A generator's 17 mm round cable leaves its cast aluminium rear plate through a drilled 21 mm bore, and at the bore's inner edge the sheath ends and the cores turn off towards the winding; a lining must keep them all off the metal. From a shoulder where the bore widens to 23.5 mm, the narrow part runs about 38 mm inward, and the wide part is free for 9 mm outward, up to the end of a cable gland with a 19 mm opening. The plate reaches some 130 °C, and for service it is slid back along the cable with the lining in it; 300 a year are needed.

Heat and sliding point to PTFE: it bears 130 °C easily, and the sheath slips through it when the plate is drawn back. PTFE can't be injection moulded like other plastics, and 300 a year are quickly turned and parted from rod.

The tube is 20.8 mm outside, an easy fit in the 21 mm bore, and 18 mm inside, which leaves the cable 0.5 mm all round. That makes a wall of 1.4 mm. It reaches 39 mm in from the shoulder, just past the bore's edge, so the cores bend over plastic and not over aluminium. The inner mouth is rounded by 1 mm for the same reason.

A collar, 23 mm across and 8.5 mm long, sits in the wider part. The shoulder stops it on one side and the gland, whose opening is narrower, on the other, with 0.5 mm of play. It needs no glue or screw.

The part in OpenSCAD (millimetres):

```openscad
// Lead grommet. It lines the duct's bore and keeps the leads off its edge. The gland shuts its collar in.

$fn = 96;

lead_in = 1;
grommet_d = 20.8;
grommet_bore = 18;
grommet_length = 39;
grommet_collar = [23, 8.5];  // diameter, height

// (r, z) of the outside and of the bell-mouthed bore.
module grommet_outline() {
    r = grommet_d / 2;
    bore = grommet_bore / 2;
    collar = grommet_collar[0] / 2;
    nose = -grommet_length;
    steps = $fn / 4;

    polygon(concat(
        [[r, 0], [collar, 0], [collar, grommet_collar[1]], [bore, grommet_collar[1]]],
        [for (i = [0 : steps])
            let (a = 180 + 90 * i / steps)
            [bore + lead_in + lead_in * cos(a), nose + lead_in + lead_in * sin(a)]],
        [[r, nose]]
    ));
}

module grommet() {
    rotate_extrude() grommet_outline();
}

grommet();
```
